The back of a lift mast, with running chains and moving cables, must be closed off from people. Datum: rear faces of the two mast posts, lower end.
- Posts: 40 mm wide, 1,481 mm long, centres at y ±260. M5 rivet nuts at 82, 522, 962 and 1,402 mm up; their rims stand 0.5 mm proud.
- Two chains run 16.4 mm behind the posts' rear faces, at |y| 164 to 180.
- A plate across the posts' tops reaches 23 mm behind them and closes the top; a deck 3 mm below their lower ends closes the bottom.
- Inside hang three cable clamps at y −139, heights 32, 392 and 757, each with two M4 screws 14 apart, one above the other; and a drag chain's end at y −111, height 707, with two M4 screws 22 apart, side by side.
- It must come off from behind for service.
- Mass at this height costs tipping margin: 5 kg at most.
- 100 a year.

Five kilograms over this area rules out steel: 1.5 mm steel sheet would weigh about 10 kg. In 5052 aluminium it is 595 x 1,480 x 2 mm x 2.7 g/cm³ = 4.8 kg, so one laser-cut sheet covers the whole back.

Four bends give it a hat section. Two 33 mm flanges lie on the posts, and the back stands out so that its inner face is 21 mm behind them. That leaves 4.6 mm to the running chains. The offset also stiffens the sheet along its length, but not across its 488 mm flat. Reckoned as a plate that rests on its two long folds, a back of 1.5 mm would give 6 mm under a 100 N push over a chain, and so touch it. The sheet is therefore 2 mm, and gives 2.5 mm of the 4.6 mm. At its two ends, which neither the plate above nor the deck below backs, it would still give up to 9 mm, so the back also has a 15 mm lip with round corners, folded outward along each end. Pushed over a chain, a lip gives less than 1 mm. The two lips add 0.07 kg, and with them the cover still weighs 4.8 kg.

Eight M5 screws from behind hold it. The cable clamps and the drag chain's end are screwed to its inside through 4.5 mm holes, so they are fitted on the bench and need no brackets on the mast. To take the cover off, their eight M4 screws come out from behind too; clamps and chain end stay on their cables, and are tied to a post meanwhile. Its length stays 1 mm short of the posts.

CAD program (build123d, mm):

```python
"""Mast cover. x = 0 lies on the rivet nuts' rims, 0.5 behind the posts' rear faces, and z = 0 at the posts' lower end; the back stands out toward -x."""

from functools import cache
from build123d import *

DECK_Z = 455
RIVET_NUT_RIM = 0.5
MAST_TOP, MAST_X, POST, MAST_POST_Y, TIE_T = 1945, -255, 40, 260, 6
MAST_REAR = MAST_X - POST / 2
FRAME_GAP = 3  # from the deck up to the posts' lower end
POST_Z = DECK_Z + FRAME_GAP
POST_L = MAST_TOP - TIE_T - POST_Z
COVER_X, COVER_T, COVER_LIP, COVER_SCREW_Z = -298, 2, 15, (540, 980, 1420, 1860)
COVER_SEAT = MAST_REAR - RIVET_NUT_RIM
CLAMP_Y = -139
CLAMP_Z = (490, 850, 1215)
CLAMP_PITCH = 14
CLAMP_SCREWS = [(CLAMP_Y, z + i * CLAMP_PITCH / 2) for z in CLAMP_Z for i in (1, -1)]
DRAG_BRACKET = (37, 32, 30)
DRAG_PITCH = 22
DRAG_Y = -111
DRAG_Z = (1150, 565)
DRAG_R = 45
DRAG_ENDS = [(DRAG_Y, DRAG_Z[0]), (DRAG_Y + 2 * DRAG_R, DRAG_Z[1])]
COVER_DRAG_SCREWS, LUG_DRAG_SCREWS = ([(y + i * DRAG_PITCH / 2, z + DRAG_BRACKET[2] / 2) for i in (1, -1)] for y, z in DRAG_ENDS)
CLEAR = {3: 3.4, 4: 4.5, 5: 5.5, 6: 6.6, 8: 9, 10: 11}
SIDES = (1, -1)
UP = (0, 0, 1)
AHEAD = (1, 0, 0)
LEFT = (0, 1, 0)
CUT = Mode.SUBTRACT
STANDING = (Align.CENTER, Align.CENTER, Align.MIN)


def facing(point, way):
    """The place whose z axis points that way; its x axis points up where it can."""
    return Plane(origin=point, x_dir=AHEAD if way[2] else UP, z_dir=way).location


def rounds(axis, d, limits, spots=((0, 0),), mode=Mode.ADD):
    """Cylinders along an axis between limits; a spot gives the other two coordinates."""
    k, low = "XYZ".index(axis), min(limits)
    with Locations(*[facing((*spot[:k], low, *spot[k:]), (AHEAD, LEFT, UP)[k]) for spot in spots]):
        Cylinder(d / 2, max(limits) - low, align=STANDING, mode=mode)


def holes(axis, d, limits, spots=((0, 0),)):
    rounds(axis, d, limits, spots, CUT)


def folded(middle, t, radius):
    """The section of a bent sheet, from the corners of its middle line and the inside radius."""
    with BuildSketch() as section:
        with BuildLine():
            FilletPolyline(*middle, radius=radius + t / 2)
        trace(line_width=t)
    return section.sketch


@cache
def make_mast_cover():
    """A lip along each end keeps the back off the chains there."""
    t, inner, outer, high = COVER_T, MAST_POST_Y - 16, MAST_POST_Y + 17, POST_L - 1
    back, tip = COVER_X - COVER_SEAT + t / 2, COVER_X - COVER_SEAT - COVER_LIP
    with BuildPart() as cover:
        extrude(folded([(-t / 2, -outer), (-t / 2, -inner), (back, -inner), (back, inner), (-t / 2, inner), (-t / 2, outer)], t, t), high, dir=UP)
        for end, s in ((0, 1), (high, -1)):
            with Locations((back, 0, end)):  # room for the lip's fold, and a relief slot at either side of it
                Box(2 * t, 2 * (inner - 2 * t), 6 * t, mode=CUT)
            extrude(Plane.XZ * folded([(back, end + s * 3 * t), (back, end + s * t / 2), (tip, end + s * t / 2)], t, t), inner - 3 * t, both=True)
        fillet(cover.edges().filter_by(Axis.Z).group_by(Axis.X)[0], 5)  # the lips' corners
        holes("X", CLEAR[5], (-t, 0), [(s * MAST_POST_Y, z - POST_Z) for z in COVER_SCREW_Z for s in SIDES])
        holes("X", CLEAR[4], (back - t, back + t), [(y, z - POST_Z) for y, z in CLAMP_SCREWS + COVER_DRAG_SCREWS])
    return cover.part


result = make_mast_cover()
```
